- One of two uprights that carry a tilting solar panel on a toy boat's deck.
- Datum: deck top, mid-thickness of the upright; x outward, y aft, z up, mm.
- Deck socket: 19 long, centred at y 1, 5.5 wide with crush ribs 5.15 apart at y -1.25 and 3.25, open below at z -7.5.
- Panel pivot along x at y -21, z 43. The tray's ear face stands at x -3.4. From it comes a split pin, 5.2 over its prongs, with barbs 5.7 across from x 0.3 to 1.2.
- Under the pin, a key 2.8 wide runs from radius 2.7 to 4.5 and reaches x -1.05. Two pads, 9.4 across, reach x -2.6.
- The panel must hold any tilt by friction and stop 60° each way from level.
- Load: 4 N on the tray's edge, 25 from the pivot.
- Outdoors, splashed.
- 30,000 a year.

Everything on this upright faces sideways, so I mould it lying flat, in ABS. A 2.4 mm web inside a rim 1.3 mm wide and 5.2 mm thick keeps it stiff without a thick section. The foot spreads 72 mm along the deck to steady the tall eye.

The tongue ends in two sprung legs, 1.1 mm thick, whose 0.4 mm barbs catch under the socket. Between them it is cored by pockets.

The eye's bore narrows to 5.0 mm, so the 5.2 mm prongs press outward and hold the tilt. A 5.9 mm mouth on the outer side takes the barbs. On the inner side a 9.6 mm cup gives the tray's pads a journal. Inside it a half sleeve covers the pin and ends in two stops, which meet the key at 60° each way. A 4 N push gives 100 N mm, about 28 N at the key's mean radius of 3.6 mm, shared by the two uprights.

CAD program (build123d, mm):

```python
"""Left bracket."""

from math import acos, atan2, cos, degrees, hypot, radians, sin
from build123d import *

DRAFT, FINE_DRAFT = 1, 0.5
ROOT_R = 0.4  # inside corners
LEAD_IN = 0.3
PLAY = 0.2  # on the diameter of a moulded pivot, and behind a barb
END_PLAY = 0.1
BARB, BARB_H = 0.4, 1.5  # snap legs
LEG_T, LEG_SLIT = 1.1, 1
PINCH = 0.2  # on the diameter, twice what the moulds scatter
SOCKET_DEEP = 7.5
TONGUE_DEEP = SOCKET_DEEP + PLAY + BARB_H
BRACKET_X = 28.7
BRACKET_W, BRACKET_WEB, BRACKET_RIM, POCKET_R = 5.2, 2.4, 1.3, 0.5
FOOT_FORE, FOOT_AFT, FOOT_TIP = -37, 35, 0.9
FORE_SWEEP_R, FORE_SWEEP_ANGLE, AFT_SWEEP_R = 18, 106, 41
EYE_Y, EYE_Z = -21, 43
EYE_D, EYE_CUP_D, EYE_PROUD = 12.4, 9.6, 0.6
EYE_BORE, EYE_MOUTH_D, EYE_MOUTH_DEEP, EYE_SLEEVE_D = 5, 5.9, 1, 7.4
EYE_CUP_SUNK = 0.4  # the cup's floor, into the web
DIMPLE_Y, DIMPLE_Z, DIMPLE_D, DIMPLE_DEEP = -10, 17, 1.5, 0.3
BRACKET_TONGUE_Y, BRACKET_TONGUE_L = 1, 19
TONGUE_POCKETS = 3
POCKET_PITCH = (BRACKET_TONGUE_L - 2 * (LEG_T + LEG_SLIT) - BRACKET_RIM) / TONGUE_POCKETS
PANEL_SWING = 60  # each way from level
TRAY_PIN_SPLIT = 2.8
STOP_KEY_W, STOP_GAP = TRAY_PIN_SPLIT, 0.25
JOURNAL_L = 0.8
EAR_X = BRACKET_X - BRACKET_W / 2 - EYE_PROUD - 0.2  # outer face
SLEEVE_X = EAR_X + JOURNAL_L + STOP_GAP  # end face of the bracket's sleeve and stops
HIGH = (Align.CENTER, Align.CENTER, Align.MAX)
SIDES = (1, -1)


def polar(r, angle, centre=(0, 0)):
    return centre[0] + r * cos(radians(angle)), centre[1] + r * sin(radians(angle))


def turned(points):
    """A solid of revolution about z, from (radius, z) corners."""
    with BuildPart() as solid:
        with BuildSketch(Plane.XZ):
            with BuildLine():
                Polyline(*points, close=True)
            make_face()
        revolve(axis=Axis.Z)
    return solid.part


def barb(face, catch):
    """Corners of a barb on a leg's outer face: the catch, a land, and the lead-in down to the tip."""
    return (face, catch), (face + BARB, catch), (face + BARB, catch - LEAD_IN), (face - LEAD_IN, catch - BARB_H)


def tongue_outline(length):
    # The legs at its ends snap under the deck's socket, and are pinched from below to free it
    with BuildSketch() as outline:
        with BuildLine():
            Polyline((0, BRACKET_RIM), (length / 2, BRACKET_RIM), *barb(length / 2, -SOCKET_DEEP - PLAY), (0, -TONGUE_DEEP), close=True)
        make_face()
        with Locations((length / 2 - LEG_T - LEG_SLIT / 2, -TONGUE_DEEP)):
            SlotOverall(2 * TONGUE_DEEP, LEG_SLIT, rotation=90, mode=Mode.SUBTRACT)
        mirror(about=Plane.YZ)
    return outline.sketch


def bracket_outline():
    eye = (EYE_Y, EYE_Z)
    fore, aft = (FOOT_FORE, FOOT_TIP + FORE_SWEEP_R), (FOOT_AFT, FOOT_TIP + AFT_SWEEP_R)
    fore_end = polar(FORE_SWEEP_R, FORE_SWEEP_ANGLE - 90, fore)
    span = hypot(aft[0] - eye[0], aft[1] - eye[1])
    tangent = degrees(atan2(aft[1] - eye[1], aft[0] - eye[0]) + acos((EYE_D / 2 + AFT_SWEEP_R) / span))
    neck = polar((EYE_Z - fore_end[1]) / sin(radians(FORE_SWEEP_ANGLE)) - EYE_D / 4, FORE_SWEEP_ANGLE, fore_end)
    with BuildSketch() as outline:
        with BuildLine():
            Polyline((FOOT_AFT, FOOT_TIP), (FOOT_AFT, 0), (FOOT_FORE, 0), (FOOT_FORE, FOOT_TIP))
            RadiusArc((FOOT_FORE, FOOT_TIP), fore_end, -FORE_SWEEP_R)
            Polyline(fore_end, neck, polar(EYE_D / 2, tangent, eye), polar(AFT_SWEEP_R, tangent + 180, aft))
            RadiusArc(polar(AFT_SWEEP_R, tangent + 180, aft), (FOOT_AFT, FOOT_TIP), -AFT_SWEEP_R)
        make_face()
        with Locations(eye):
            Circle(EYE_D / 2)
    return outline.sketch


outline, tongue = bracket_outline(), tongue_outline(BRACKET_TONGUE_L)
eye, web = (EYE_Y, EYE_Z), BRACKET_WEB / 2
grip, guide, mouth, rim = EYE_BORE / 2, (EYE_BORE + PINCH + END_PLAY) / 2, EYE_MOUTH_D / 2, -BRACKET_W / 2 - EYE_PROUD
catch, floor, sleeve = web - EYE_MOUTH_DEEP, EYE_CUP_SUNK - web, SLEEVE_X - BRACKET_X
with BuildSketch() as panel:
    add(outline)
    offset(amount=-BRACKET_RIM)
    fillet(panel.vertices().group_by(Axis.Y)[0], POCKET_R)
    with Locations((BRACKET_TONGUE_Y, BRACKET_RIM - TONGUE_DEEP)):  # the tongue is cored between ribs
        with GridLocations(POCKET_PITCH, 0, TONGUE_POCKETS, 1):
            RectangleRounded(POCKET_PITCH - BRACKET_RIM, TONGUE_DEEP - BRACKET_RIM, POCKET_R, align=(Align.CENTER, Align.MIN))
with BuildPart() as bracket:
    with BuildSketch(Plane.YZ):
        add(outline)
    extrude(amount=BRACKET_W / 2, both=True, taper=FINE_DRAFT)
    with BuildSketch(Plane.YZ):
        with Locations((BRACKET_TONGUE_Y, 0)):
            add(tongue)
    extrude(amount=BRACKET_W / 2, both=True)
    chamfer(bracket.edges().filter_by(Axis.Y).group_by(Axis.Z)[0].sort_by(SortBy.LENGTH)[-2:], LEAD_IN)
    for side in SIDES:
        with BuildSketch(Plane.YZ.offset(side * web)):
            add(panel.sketch)
        extrude(amount=side * BRACKET_W, taper=-DRAFT, mode=Mode.SUBTRACT)
    fillet([e for e in bracket.edges() if abs(abs(e.center().X) - web) < 0.001 and e.bounding_box().size.X < 0.001], ROOT_R)

    # On the inner side the eye is a cup, with a sleeve over the tray's pin; its mouth is left plain for the tray's journal pads
    with BuildSketch(Plane.YZ.offset(-web)):
        with Locations(eye):
            Circle(EYE_D / 2 - 0.05)
    extrude(amount=web + rim, taper=DRAFT)
    with BuildSketch(Plane.YZ.offset(floor)):
        with Locations(eye):
            Circle(EYE_CUP_D / 2)
    extrude(amount=-BRACKET_W, taper=-DRAFT, mode=Mode.SUBTRACT)
    with BuildSketch(Plane.YZ.offset(floor)):
        with Locations(eye):
            Circle(EYE_SLEEVE_D / 2)
            Rectangle(EYE_D, EYE_D, align=(Align.CENTER, Align.MIN), mode=Mode.INTERSECT)
        for side in SIDES:  # the sleeve ends in two stops for the tray's key
            with Locations(Location(eye, side * PANEL_SWING - 90)):
                with Locations((0, side * (STOP_KEY_W + BRACKET_RIM) / 2)):
                    Rectangle(EYE_CUP_D / 2, BRACKET_RIM, align=(Align.MIN, Align.CENTER))
    extrude(amount=sleeve - floor)
    with Locations(Plane.YZ * Location(eye)):  # the bore closes in on the pin, whose barbs lie sunk in the outer mouth
        add(turned([(0, sleeve), (guide + LEAD_IN, sleeve), (guide, sleeve + LEAD_IN), (grip, catch - EYE_MOUTH_DEEP), (grip, catch), (mouth, catch), (mouth, web), (0, web)]), mode=Mode.SUBTRACT)
    with Locations(Plane.YZ.offset(web) * Location((DIMPLE_Y, DIMPLE_Z))):
        Cone(DIMPLE_D / 2 - DIMPLE_DEEP, DIMPLE_D / 2, DIMPLE_DEEP, align=HIGH, mode=Mode.SUBTRACT)

result = bracket.part
```
